The arm of a pipetting robot has a sheet cover whose front end is open and has to be closed, so that fingers and splashes stay away from the cables inside. The cover is a channel of 1.52 mm sheet, 120 mm high and 40.5 mm deep inside, with inner bend radii of 1.5 mm. Its open side is filled by the arm, a 15 mm plate that ends 6 mm behind the cover's front edge. The closing piece joins the cover before both are pushed onto the arm from the side, and users wipe it with 70% ethanol. It carries no load beyond a knock by hand. Production is 300 a year.

A solid plate closes the channel and also stiffens its free end. It is milled from aluminium 6061 and powder coated.

The outline follows the inside of the cover and is 40.5 × 119.4 mm. Corners of 2 mm radius stay clear of the 1.5 mm bends, where sharp ones would jam. At 6 mm thick it fills the space between the arm's end and the cover's front edge, so the front is flush.

The height leaves room for paint, 0.3 mm at the top and 0.3 mm at the underside. Powder adds 0.06 to 0.1 mm to each face, on the cap and inside the painted cover alike, so 120 mm of metal would come out 0.24 to 0.4 mm over the height left in the channel, and jam. At 119.4 mm the coated cap goes in with 0.2 to 0.36 mm to spare.

The 6 mm thickness also takes M3 threads in the edges with 1.5 mm of metal on either side. There are three: one in the top, one in the underside and one in the long left edge. Screws go in through the cover, and the front face stays plain and easy to wipe. The one at the left holds the cap in the cover while the two are fitted to the arm.

The model, in CadQuery:

```python
"""Arm cap."""

import cadquery as cq

PITCH = 0.5
SKIN = 1.52

# The arm and its cover
ARM_LEFT, ARM_RIGHT = -278, -263
ARM_FRONT = 97
ARM_BOTTOM, ARM_TOP = 340, 460
COVER_LEFT = -305
COVER_FRONT = ARM_FRONT - 6

# The cap fills the cover's front end
CAP_LEFT = COVER_LEFT + SKIN
CAP_WIDE = ARM_RIGHT - CAP_LEFT
CAP_DEEP = ARM_FRONT - COVER_FRONT
COAT_ROOM = 0.3  # at the top and at the underside, for the powder on cap and cover
CAP_HIGH = ARM_TOP - ARM_BOTTOM - 2 * COAT_ROOM
CAP_MIDDLE = (CAP_LEFT + ARM_RIGHT) / 2

# Cover screws
SCREW_D = 3
SCREW_LENGTH = 8
TOP_SCREW_X = (ARM_LEFT + ARM_RIGHT) / 2 - CAP_MIDDLE
UNDER_SCREW_X = COVER_LEFT + 11 - CAP_MIDDLE


def tapped(point, way):
    """Threads go 1.5 pitches past the screws' tips and their core holes as far again."""
    plane = cq.Plane(origin=point, normal=way)
    thread = cq.Workplane(plane).circle(SCREW_D / 2).extrude(SCREW_LENGTH + 1.5 * PITCH)
    core = cq.Workplane(plane).circle((SCREW_D - PITCH) / 2).extrude(SCREW_LENGTH + 3 * PITCH)
    return thread.union(core)


# The piece's origin is the middle of its underside.
result = (
    cq.Workplane("XY")
    .box(CAP_WIDE, CAP_DEEP, CAP_HIGH, centered=(True, True, False))
    .edges("|Y")
    .fillet(2)
    .cut(tapped((TOP_SCREW_X, 0, CAP_HIGH + COAT_ROOM + SKIN), (0, 0, -1)))
    .cut(tapped((UNDER_SCREW_X, 0, -COAT_ROOM - SKIN), (0, 0, 1)))
    .cut(tapped((COVER_LEFT - CAP_MIDDLE, 0, CAP_HIGH / 2), (1, 0, 0)))
)
```
